- Removable front cover over the test switch of an outdoor meter box. It sheds rain and carries the latch.
- Datum: box centre line, underside of the bottom wall, and the front plane shared with the cover above.
- Box mouth: 298 mm wide outside, its edge 2 mm behind the front plane. The sides stay this narrow to 26 mm back. The bottom wall starts 7.5 mm back.
- The cover above ends in a rain band, 305 mm wide inside, that starts 239 mm up; the space behind it closes at about 259.
- A fixed hasp, 32 mm wide and 2 thick, sticks out at the bottom centre with its top at height 0. It should carry the cover.
- The latch turns on a 4 mm rivet, 31.4 mm right and 2 mm up.
- The cover is painted. An earthing spring touches a bare patch on it from above, 77 mm left, 9 mm back and 3 mm down.
- Open switch handles reach to 2.5 mm behind the front plane.
- 4,000 a year.

This is a shallow tray of 1.5 mm galvanised steel, turret punched and folded on three edges. At 303 mm wide it leaves 1 mm on each side of the mouth. The side flanges are 16 mm deep and stay within the narrow part of the box.

The top has no flange, because it must slide up behind the rain band, where it laps 12 mm. The bottom flange is 12 mm deep. It runs 4.5 mm under the bottom wall and gives the earthing spring a flat place to press on, which is masked when the cover is painted.

A slot 36 mm wide cuts through the bottom bend. Its upper edge rests on the hasp, so the cover hangs there before the latch is turned. The plain sheet leaves 1 mm to the open handles, with no room for inward ribs.

The 4.2 mm rivet hole ends only 1.4 mm from the bend. Punched first, it would be pulled out of round, so it is drilled after bending.

The model, in OpenSCAD:

```openscad
// Lower cover, drawn from behind: x runs to the left as seen from the front,
// y up from 6 mm below the brief's datum, z back from the front plane.

$fn = 96;

T = 1.5;  // 16 gauge sheet
R = 1.5;  // inner bend radius
FLANGE = 16;
SILL = 1.5;  // underside of the lower cover
FLOOR = 6;   // underside of the bottom wall
COAT_ROOM = 0.2;  // in holes that are riveted after coating
COVER_W = 303;
LOWER_TOP = 257;
HASP_W = 32;
PIVOT_X = 31.4;
PIVOT_Z = 8;
PIVOT_D = 4;
eps = 0.01;

half = COVER_W / 2;
bend = R + T;
middle = (LOWER_TOP + SILL + bend) / 2;
tall = LOWER_TOP - SILL - bend;

// Quarter bend from the plate up into the flange, between two angles.
function arc(r, from, to) =
    let (n = $fn / 4)
    [for (i = [0 : n])
        let (a = from + (to - from) * i / n)
        [-bend + r * cos(a), bend + r * sin(a)]];

// An edge folded up from a plate on z = 0; `at` lies under its outer face.
module flange(at, facing, length, height = FLANGE) {
    translate(at)
        rotate([0, 0, facing])
            rotate([90, 0, 0])
                linear_extrude(length, center = true)
                    polygon(concat(
                        [[-bend - 0.5, 0]],
                        arc(bend, 270, 360),
                        [[0, height], [-T, height]],
                        arc(R, 360, 270),
                        [[-bend - 0.5, T]]
                    ));
}

difference() {
    union() {
        translate([0, middle, T / 2])
            cube([COVER_W - 2 * bend, tall, T], center = true);
        flange([half, middle, 0], 0, tall);
        flange([-half, middle, 0], 180, tall);
        flange([0, SILL, 0], -90, COVER_W - 2 * bend, 12);
    }

    // slot through the bend; the cover hangs on the hasp
    translate([0, SILL, 0])
        cube([HASP_W + 4, 2 * (FLOOR - SILL), 2 * (FLOOR - SILL)], center = true);

    translate([-PIVOT_X, PIVOT_Z, -eps])
        cylinder(d = PIVOT_D + COAT_ROOM, h = T + 2 * eps);
}
```
